On top of a drone's hub, a solid 6 mm mast holds a GPS and compass head upright, and this part is its foot. It stands on a flat laminate plate, 2 mm thick and open to tools from below during assembly. The mast's lower end sits 12 mm above the plate, and it has a flat, 2.5 mm from its axis and centred 16 mm above the plate, to fix the compass's heading. Straight ahead, a 5.5 mm screw head is centred 23 mm from the mast's axis; elsewhere a radius of 23 mm is free. Head and holder weigh 58 g, centred 184 mm above the plate, and may be knocked with 50 N. Outdoors and wet; 300 a year.

A knock from the front or side puts 50 × 0.184 = 9.2 N m into a thin plate, so the foot should reach out wide without weighing much. Four toes, 8 mm wide and 3.5 mm thick, carry M3 screws on a 32 mm circle. Two of them hold 9.2/(2 × 0.0266) = 173 N each. The two toes opposite press on the plate; loaded at their very tips, their roots see 173 × 12.5/16.3 = about 130 MPa, less than half the 276 MPa yield of 6061-T6. A knock along a diagonal presses on one toe alone: the far screw pulls 158 N and the two at the sides 88 N each, so the toe's tip takes 334 N and its root 334 × 12.5/16.3 = about 256 MPa, just below yield; that case is still to be tested. Toes 2.5 mm thick would stand the knock from the front, at about 260 MPa, but the diagonal one would bend them, at 334 × 12.5/8.3 = about 500 MPa. The toes end 20 mm from the axis and point diagonally, so they pass either side of the screw head.

The body is turned, 15 mm across and 34 mm high, with its top tapered to 10 mm. The toes are then milled. A 6.1 mm bore, 22 mm deep, leaves a solid floor at 12 mm and gives the mast a grip more than three times its diameter.

One M3 thread enters from the side at 16 mm. Its set screw bears on the mast's flat, so it holds both height and heading.

CAD program (build123d, mm):

```python
"""Mast base."""

import math
from build123d import *

CUT = Mode.SUBTRACT
CLEAR = {3: 3.4, 4: 4.5}
R_SMALL = 3.2
MAST_D, MAST_IN, MAST_SCREW = 6, 22, 16  # it rings near 40 Hz, under the rotors' 57 to 95
BASE_D, BASE_H, BASE_SHOULDER, BASE_TIP, BASE_T, BASE_SCREW_R, BASE_TOE = 15, 34, 21, 10, 3.5, 16, 8  # a diagonal knock rests on one toe alone
ALONG = {"X": Rot(0, 90, 0), "-X": Rot(0, -90, 0), "Y": Rot(-90, 0, 0), "-Y": Rot(90, 0, 0), "Z": Rot(0, 0, 0), "-Z": Rot(180, 0, 0)}


def rod(d, start, end, axis="Z", mode=Mode.ADD):
    """A cylinder between two stations along an axis, at each current location."""
    with Locations(ALONG[axis] * Pos(0, 0, (start + end) / 2)):
        Cylinder(d / 2, abs(end - start), mode=mode)


def bore(d, start, end, axis="Z"):
    rod(d, start, end, axis, CUT)


def outline(*points, plane=Plane.XZ):
    """A polygon, by default the half section (radius, height) of a round piece; a third number rounds that corner."""
    with BuildSketch(plane, mode=Mode.PRIVATE) as sketch:
        with BuildLine():
            Polyline(*(p[:2] for p in points), close=True)
        make_face()
        for p in points:
            if len(p) > 2:
                fillet(sketch.vertices().sort_by_distance((*p[:2], 0))[0], p[2])
    return sketch.sketch


def on_circle(sketch, r, centre=(0, 0)):
    """The corners at which something else meets a circle of the sketch."""
    near = lambda v: abs(math.dist((v.X, v.Y), centre) - r) < 1e-3
    ends = [Vector(v) for e in sketch.edges().filter_by(GeomType.LINE) for v in e.vertices()]
    return [v for v in sketch.vertices() if near(v) and any((Vector(v) - e).length < 1e-4 for e in ends)]


with BuildPart() as base:
    with BuildSketch() as foot:
        Circle(BASE_D / 2 + 1)
        with PolarLocations(BASE_SCREW_R / 2, 4, 45):
            SlotCenterToCenter(BASE_SCREW_R, BASE_TOE)
        fillet(on_circle(foot, BASE_D / 2 + 1), R_SMALL)
        with PolarLocations(BASE_SCREW_R, 4, 45):
            Circle(CLEAR[3] / 2, mode=CUT)
    extrude(amount=BASE_T)
    revolve(outline((0, 0), (BASE_D / 2, 0), (BASE_D / 2, BASE_SHOULDER), (BASE_TIP / 2, BASE_H), (0, BASE_H)), Axis.Z)
    bore(MAST_D + 0.1, BASE_H - MAST_IN, BASE_H)
    with Locations((0, 0, MAST_SCREW)):
        bore(3, 0, BASE_D, "Y")

result = base.part
```
